Atop the closed motor of a router spindle, this piece carries the rear bearing's sliding sleeve and keeps chip-laden cooling air out of the winding, 35 K above the shop; 300 are made a year. From the aluminium body's top face, which has a 100 mm bore and four diagonal M4 threads at 54 mm radius, a finned tube of 86 mm bore and 90 mm root diameter ends 4.5 mm down, the winding ends 31 mm down, and a roof ring of 80 to 88 mm lies 6.5 mm up, with an 83 x 2 mm O-ring for each. The 48 mm sleeve brings 160 N sideways 16 mm down, and its 62 mm flange, resting 3 mm down, floats 1 mm each way over a 3 mm pin and six springs of 5 x 7.5 mm at 28 mm radius; a sensor holder's M3 screws, an M4 earth screw and a 7 mm grommet sit at 35.5 mm radius.

The sleeve should slide with 0.008 mm of play. An aluminium bore, 35 K warmer, would open 48 × 11e-6 × 35 = 0.018 mm more than a steel sleeve, so the seat is C45. It is turned, the guide is hardened against wear, and guide and spigot are ground in one holding.

The guide runs from 4 to 28 mm down. That centres it on the 160 N, which then doesn't tilt the sleeve, and stops 3 mm short of the winding.

Four arms, 12 mm wide, reach across the air path to the body and leave about 1,170 mm² open. Their spigot is 0.04 mm over the body's bore; warming by 35 K frees 100 × 11e-6 × 35 = 0.039 mm, so in a 20 °C shop it just stays tight. In a 30 °C shop the fit opens by 0.01 mm, and the four screws hold the seat by friction. The lid's groove and the step round the rim each leave an O-ring 1.5 mm of its 2 mm.

Spring pockets 6.5 mm deep let the springs stand 1 mm proud, right under the flange.

The part in CadQuery (millimetres):

```python
"""Rear seat. One O-ring seals it in the heat sink, and one round its rim against the roof"""

from math import cos, radians, sin
import cadquery as cq

SINK_D = 100
SINK_ROOT_D = 90
STATOR_D = 86
ARM_D, ARM_W, ARM_T, ARM_FILLET = 116, 12, 5, 9
SPIGOT_T, DECK_T, REAR_HUB_D, REAR_HUB_L = 4, 8, 56, 28
SLEEVE_D = 48
SLEEVE_FLANGE_D = 62
SPRING_R = 28
POCKET_D = 5.5
POCKET_DEPTH = 6.5
PIN_D = 3
CHAMBER_D = 80
ORING_ID = 83
GROOVE_DEPTH = 1.5
GROOVE_W = 2.7
GROOVE_Z = -10.2
LAND = ARM_T + GROOVE_DEPTH
SPIGOT_SHRINK = 0.04
MOTOR_GROMMET = (4, 7, DECK_T)
SCREWS = {2.5: (2.05, 2.9, 4.5, 2), 3: (2.5, 3.4, 5.5, 2.5), 4: (3.3, 4.5, 7, 3), 5: (4.2, 5.5, 8.5, 4), 6: (5, 6.6, 10, 5), 8: (6.8, 9, 13, 6)}


def polar(radius, *angles):
    return [(radius * cos(radians(a)), radius * sin(radians(a))) for a in angles]


DIAGONALS = (45, 135, 225, 315)
ARM_SCREWS = polar(54, *DIAGONALS)
SPRINGS = polar(SPRING_R, *range(0, 360, 60))
DECK_R = (SLEEVE_FLANGE_D + CHAMBER_D) / 4
[PIN], [EARTH, GROMMET] = polar(SPRING_R, 150), polar(DECK_R, 170, 200)
HOLDER_SCREWS = polar(DECK_R, 90, 270)


def section(*points):
    """Half section of a round piece through (diameter, height) points."""
    return cq.Workplane("XZ").polyline([(d / 2, z) for d, z in points]).close()


def band(inner, outer, length, start=0):
    """Half section of a plain ring."""
    return section((inner, start), (outer, start), (outer, start + length), (inner, start + length))


def spider():
    """Outline of the rear seat: a lid over the motor, and four arms between which the air passes."""
    height = 2 * REAR_HUB_L
    inside = cq.selectors.BoxSelector((-SINK_D / 2, -SINK_D / 2, -height), (SINK_D / 2, SINK_D / 2, height))
    return (
        cq.Workplane("XY")
        .cylinder(height, SINK_ROOT_D / 2)
        .union(cq.Workplane("XY").box(ARM_D + 2, ARM_W, height))
        .union(cq.Workplane("XY").box(ARM_W, ARM_D + 2, height))
        .edges("|Z")
        .edges(inside)
        .fillet(ARM_FILLET)
        .rotate((0, 0, 0), (0, 0, 1), DIAGONALS[0])
    )


SPIGOT_D, LID_D, LID_Z, RIM_H = SINK_D + SPIGOT_SHRINK, STATOR_D - 0.2, -SPIGOT_T - DECK_T, LAND - 0.2
SPIDER_UNDER = [(REAR_HUB_D - 1, -REAR_HUB_L), (REAR_HUB_D, 0.5 - REAR_HUB_L), (REAR_HUB_D, LID_Z), (LID_D - 1, LID_Z), (LID_D, LID_Z + 0.5),
                (LID_D, -SPIGOT_T), (SINK_D - 0.5, -SPIGOT_T), (SPIGOT_D, 0.5 - SPIGOT_T), (SPIGOT_D, 0), (ARM_D, 0)]
SPIDER_TOP = [(ARM_D, ARM_T), (ORING_ID, ARM_T), (ORING_ID, RIM_H)]
SPIDER_CUP = [(CHAMBER_D, RIM_H), (CHAMBER_D, -SPIGOT_T), (SLEEVE_D, -SPIGOT_T)]

seat = (
    section(*SPIDER_UNDER, *SPIDER_TOP, *SPIDER_CUP, (SLEEVE_D, -REAR_HUB_L))
    .revolve(360, (0, 0, 0), (0, 1, 0))
    .cut(band(ORING_ID, STATOR_D, GROOVE_W, GROOVE_Z).revolve(360, (0, 0, 0), (0, 1, 0)))
    .intersect(spider())
)
top = cq.Workplane("XY", origin=(0, 0, RIM_H))
for places, d in ((ARM_SCREWS, SCREWS[4][1]), (HOLDER_SCREWS, 3), ([EARTH], 4), ([GROMMET], MOTOR_GROMMET[1])):
    seat = seat.copyWorkplane(top).pushPoints(places).hole(d)
deck = cq.Workplane("XY", origin=(0, 0, -SPIGOT_T))
for places, d in ((SPRINGS, POCKET_D), ([PIN], PIN_D)):
    seat = seat.copyWorkplane(deck).pushPoints(places).hole(d, POCKET_DEPTH)

result = seat
```
